Please design the piece that joins a ball joint to the tube of a grader's tie rod, at the end with the right-hand thread. 300 a year.

The joint has an M30 x 1.5 shank, threaded from 50 to 135 mm from the ball's centre. Your piece starts 62 mm from that centre, so 73 mm of shank is inside at the middle setting. It must allow at least 5 mm more or less at this end when the rod is turned. The tube is 42 mm outside and 34 mm inside, and is to be joined for good. Two ring clamps, each 25 mm wide, go round your piece, centred 18 and 56 mm from its outer end; once tightened, they must stop the shank from turning. The rod carries 23 kN both ways in mud and stones.

The clamps can only grip the shank if the sleeve gives way, so I slit it. A 63 mm saw cuts a 3 mm slot through one wall. It is open for about 86 mm along the bore, past both clamps, while the opposite wall stays whole and carries the load.

The sleeve is turned from S355 to 42 mm, the tube's own diameter, which leaves 6 mm of wall round the M30 thread. It is tapped 85 mm deep. With 73 mm of shank inside, the joint can screw in by 12 mm, and 12 mm out still leaves 61 mm engaged.

At the tube's end a spigot of 33.4 mm, 15 mm long, centres the sleeve in the 34 mm bore. A 3 mm chamfer at the shoulder makes the groove for the weld. The body is 125 mm long, so the weld is well clear of the slot.

The model, in CadQuery:

```python
"""Right-hand sleeve."""

import cadquery as cq

TIE_D = 42
TIE_WALL = 4
TIE_THREAD = (30, 1.5)
SLEEVE_L = 125
SLEEVE_SPIGOT = 15
SLEEVE_TAPPED = 85
SLIT = 3
SLIT_L = 70
SLIT_SAW = 63
SLIT_AT = 42


def make_tie_sleeve():  # its thread is right-hand and the one at the tube's other end left-hand, so that turning the tube sets the toe-in
    (thread, pitch), spigot, end = TIE_THREAD, TIE_D - 2 * TIE_WALL - 0.6, -SLEEVE_L - SLEEVE_SPIGOT
    sleeve = (
        cq.Workplane("XZ")
        .polyline([
            (thread / 2, 0),
            (TIE_D / 2 - 1, 0),
            (TIE_D / 2, -1),
            (TIE_D / 2, -SLEEVE_L + 3),
            (TIE_D / 2 - 3, -SLEEVE_L),
            (spigot / 2, -SLEEVE_L),
            (spigot / 2, end + 0.5),
            (spigot / 2 - 0.5, end),
            ((thread - pitch) / 2, end),
            ((thread - pitch) / 2, -SLEEVE_TAPPED),
            (thread / 2, -SLEEVE_TAPPED),
        ])
        .close()
        .revolve(360, (0, 0, 0), (0, 1, 0))
    )
    slit = (
        cq.Workplane("YZ")
        .center(SLIT_AT, 0)
        .slot2D(2 * SLIT_L + SLIT_SAW, SLIT_SAW, 90)
        .extrude(SLIT / 2, both=True)
    )
    return sleeve.cut(slit)


result = make_tie_sleeve()
```
